One hand lifts a robotic mower by its tail, and the mower then hangs nose down. Datum: lawn under the axle's middle; X forward, Y left, Z up, mm.

- The shell's rear wall is flat to y ±56, x −404 at z 130, leaning forward 2 degrees; farther out it curves forward at radius 260.
- It has a window 124 wide, from z 120 to 196, with a finger cup behind it.
- Screws 4.2 come from inside at y ±71, z 160 and 188. They pass the cup's floor, whose rear face is at x −393; the shell's holes there are Ø8.6.
- The rear skirt below ends at z 116 in the middle; the hand enters above it.
- The roof above starts at z 225.
- Load: 180 N to the rear at z 160, a snatch of twice the weight.
- Outdoors all season; 60,000 a year.

A hand needs a bar to close round, yet a separate grip would add parts. So this is a raised panel, moulded in ASA, whose lower edge crosses the window at about z 151. That leaves 35 mm above the skirt, but only 31 mm above the window's lower edge, for the fingers, which curl up behind the panel's edge.

The panel stands 13.4 mm proud at its foot and 5.2 mm at its top, which gives the bar its depth where the hand pulls. These heights hold in the middle. Near y ±79 the top stands only 2.7 mm proud, as the panel curves forward more than the shell does; less the 0.3 mm gap, that leaves the full skin of 2.4 mm at the top edge. A top 3.7 mm proud in the middle would thin it to 0.9 mm. Behind the 2.4 mm skin, two level ribs at z 160 and 170 run between the screw columns, and an upright rib joins each pair of screws. The fingers bear on rib ends only 1.4 mm wide, which would cut into them if left square. So the ends of the level ribs are rounded by 0.6 mm, and the corners of the panel's lower edge by 1 mm. The pull lies level with the lower screws, so these take nearly all of it, 90 N each.

Four 8 mm bosses pass through the shell and end on the cup's floor. The screws thus clamp the cup to the handle with the shell's wall between them.

CAD program (CadQuery, mm):

```python
"""Carry handle. The raised rear panel. Its lower edge is a ribbed bar across the shell's window; the fingers pass under it and curl up behind it."""

import math
import cadquery as cq

TRIM_WALL = 2.4                  # wings, panels and covers
GAP = 0.3                        # between neighbouring mouldings
RIB_DRAFT = 0.6
SIDES = (1, -1)                  # left, right
LARGE = {"pilot": 3.3, "boss": 8.0}                          # thread-forming, holds the handle
BAND_Z = 130
SHELL_DRAFT = 2.0
SIDE_FRONT, SIDE_REAR, TAIL_X = (118, 184), (-388, 167), -404
SHELL_PLAN = [(192, 0, 380), (178, 78, 0), (154, 134, 380), (*SIDE_FRONT, 0), (*SIDE_REAR, 36), (TAIL_X, 80, 260)]
HANDLE_Y, HANDLE_BOSS_X = 71, -393
HANDLE_SCREWS = [(HANDLE_Y, 160), (HANDLE_Y, 188)]           # (y, z)
HANDLE, HANDLE_PROUD, HANDLE_BAND_Z = [(99, 221, 6), (88, 150, 6)], (5.5, 14), 165      # nominal: the edges stand 0.3 to 0.6 less proud; a lower top would thin the skin near y 79
GRIP_RIBS = (160, 170)
GRIP_Y = 64                      # the lower edge is rounded to just past the window's sides
GRIP_EDGE_R, GRIP_RIB_R = 1, 0.6


def slope(degrees):
    return math.tan(math.radians(degrees))


def mirrored(half):
    """A whole outline from the corners on one side of v = 0."""
    return [*half, *((u, -v, r) for u, v, r in reversed(half) if v)]


def across(half):
    """A whole outline from the corners on one side of u = 0."""
    return [*half, *((-u, v, r) for u, v, r in reversed(half) if u)]


def sides_of(corners, inset=0.0):
    """The lines and arcs round corners (u, v, radius), moved in by inset."""
    points = [cq.Vector(u, v, 0) for u, v, _ in corners]
    hand = math.copysign(1, sum(a.cross(b).z for a, b in zip(points, points[1:] + points[:1])))
    bends = []
    for k, (point, (_, _, radius)) in enumerate(zip(points, corners)):
        before = (point - points[k - 1]).normalized()
        after = (points[(k + 1) % len(points)] - point).normalized()
        turn = math.atan2(before.cross(after).z, before.dot(after))
        middle = (before + after).normalized()
        left = cq.Vector(-middle.y, middle.x, 0)
        point = point + left * (hand * inset / math.cos(turn / 2))
        radius = radius and max(radius - inset * hand * math.copysign(1, turn), 0.4)
        reach = radius * math.tan(abs(turn) / 2)
        crown = point + left * math.copysign(radius / math.cos(turn / 2) - radius, turn)
        bends.append((point - before * reach, crown, point + after * reach, radius))
    edges = []
    for (start, crown, end, radius), following in zip(bends, bends[1:] + bends[:1]):
        if radius:
            edges.append(cq.Edge.makeThreePointArc(start, crown, end))
        edges.append(cq.Edge.makeLine(end, following[0]))
    return edges


def wall_between(low, high, ruled):
    """The flat, conical or ruled face between two edges of neighbouring outlines."""
    if low.geomType() == "LINE":
        corners = [low.startPoint(), low.endPoint(), high.endPoint(), high.startPoint()]
        return cq.Face.makeFromWires(cq.Wire.makePolygon(corners, close=True))
    if ruled:
        return cq.Face.makeRuledSurface(low, high)
    centre = low.arcCenter()
    axis = low.tangentAt(0).cross(low.tangentAt(1)).normalized()
    section = cq.Wire.makePolygon([low.startPoint(), high.startPoint(), high.arcCenter(), centre], close=True)
    sector = cq.Solid.revolve(section, [], math.degrees(low.Length() / low.radius()), centre, centre + axis)
    return cq.Workplane(obj=sector).faces("%CONE").val()


def stack(corners, levels, plane="XY", ruled=False):
    """One outline drawn through levels (height, inset); ruled where its corners meet a sculpted face."""
    rings = []
    for height, inset in levels:
        place = cq.Workplane(plane).workplane(offset=height).plane.location
        rings.append([edge.moved(place) for edge in sides_of(corners, inset)])
    walls = [wall_between(*edges, ruled) for low, high in zip(rings, rings[1:]) for edges in zip(low, high)]
    ends = [cq.Face.makeFromWires(cq.Wire.assembleEdges(ring)) for ring in (rings[0], rings[-1])]
    return cq.Workplane(obj=cq.Solid.makeSolid(cq.Shell.makeShell([ends[0], *walls, ends[1]])))


def drafted(corners, foot, tip, draft, inset=0.0, ruled=False):
    """An outline in y and z drawn along x from foot to tip, narrowing by its draft."""
    return stack(corners, [(foot, inset), (tip, inset + abs(tip - foot) * slope(draft))], "YZ", ruled)


def pillar(d, foot, tip, at):
    """A round post or hole along x, d across at its tip and wider by its draft at its foot."""
    half = (foot - tip) / 2
    widening = abs(half) * slope(RIB_DRAFT)
    return (
        cq.Workplane("YZ", origin=(tip, *at))
        .circle(d / 2)
        .workplane(offset=half)
        .circle(d / 2 + widening)
        .workplane(offset=half)
        .circle(d / 2 + 2 * widening)
        .loft()
    )


def pilot(screw, mouth, floor, at):
    """The tapered hole in which a screw forms its thread."""
    return pillar(screw["pilot"] + 0.1 - 2 * abs(floor - mouth) * slope(RIB_DRAFT), mouth, floor, at)


def rib(start, end, thickness, foot, tip):
    """A straight rib from start to end, thickness at its foot."""
    a, b = cq.Vector(*start, 0), cq.Vector(*end, 0)
    side = (b - a).normalized().cross(cq.Vector(0, 0, thickness / 2))
    return drafted([(p.x, p.y, 0) for p in (a + side, b + side, b - side, a - side)], foot, tip, RIB_DRAFT)


def left_and_right(places):
    """Each place (y, z) on the left and on the right."""
    return [(side * y, z) for y, z in places for side in SIDES]


def shell_walls(plan, inset):
    return stack(mirrored(plan), [(z, inset + (z - BAND_Z) * slope(SHELL_DRAFT)) for z in (30 - inset, 275)])


def handle_form(inset=0.0):
    (_, top, _), (_, foot, _) = HANDLE
    lean = (HANDLE_PROUD[1] - HANDLE_PROUD[0]) / (top - foot) + slope(SHELL_DRAFT)

    def out(z):
        return inset - HANDLE_PROUD[1] + (z - foot) * lean

    face = stack(
        mirrored([(-300, 150, 0), (-391, 150, 0), (-411, 0, 900)]),
        [(140, out(140)), (HANDLE_BAND_Z, out(HANDLE_BAND_Z)), (HANDLE_BAND_Z + 2, out(HANDLE_BAND_Z) + 1.6), (230, out(230))],
    )
    return face.intersect(drafted(across(HANDLE), -380 + inset, -430, 3, inset, ruled=True))


def rounded(bar, radius):
    """A bar across the window, its end rounded for the fingers."""
    return bar.edges("|Y").edges(">X").fillet(radius)


def lip_zone(front):
    """The room round the panel's lower edge in the window; its ends lean, as the mould's halves shut there."""
    return drafted(across([(GRIP_Y, 156, 0), (GRIP_Y, 148, 0)]), -408, front, -3.5)


inside, screws = handle_form(1.2), left_and_right(HANDLE_SCREWS)
# The level ribs end just clear of the shell.
ribs = [
    *(rib((side * HANDLE_Y, 150), (side * HANDLE_Y, 204), 1.8, -420, -398) for side in SIDES),
    *(rounded(rib((-HANDLE_Y, z), (HANDLE_Y, z), 1.8, -420, -403), GRIP_RIB_R) for z in GRIP_RIBS),
]

handle = handle_form().edges("<X").fillet(GRIP_EDGE_R)      # the outer corner of the lower edge
handle = handle.cut(handle_form(TRIM_WALL)).cut(shell_walls(SHELL_PLAN, -GAP))

# In the window, a rounded lip takes the place of the square one.
lip = rounded(handle.intersect(lip_zone(-403.7)), GRIP_EDGE_R)
handle = handle.cut(lip_zone(-402)).union(lip)

shell = shell_walls(SHELL_PLAN, 0)
for bar in ribs:
    handle = handle.union(bar.intersect(inside).cut(shell))
for at in screws:
    handle = handle.union(pillar(LARGE["boss"], -425, HANDLE_BOSS_X, at).intersect(inside))
for at in screws:
    handle = handle.cut(pilot(LARGE, HANDLE_BOSS_X + 0.1, -425, at).intersect(handle_form(1.8)))

result = handle
```
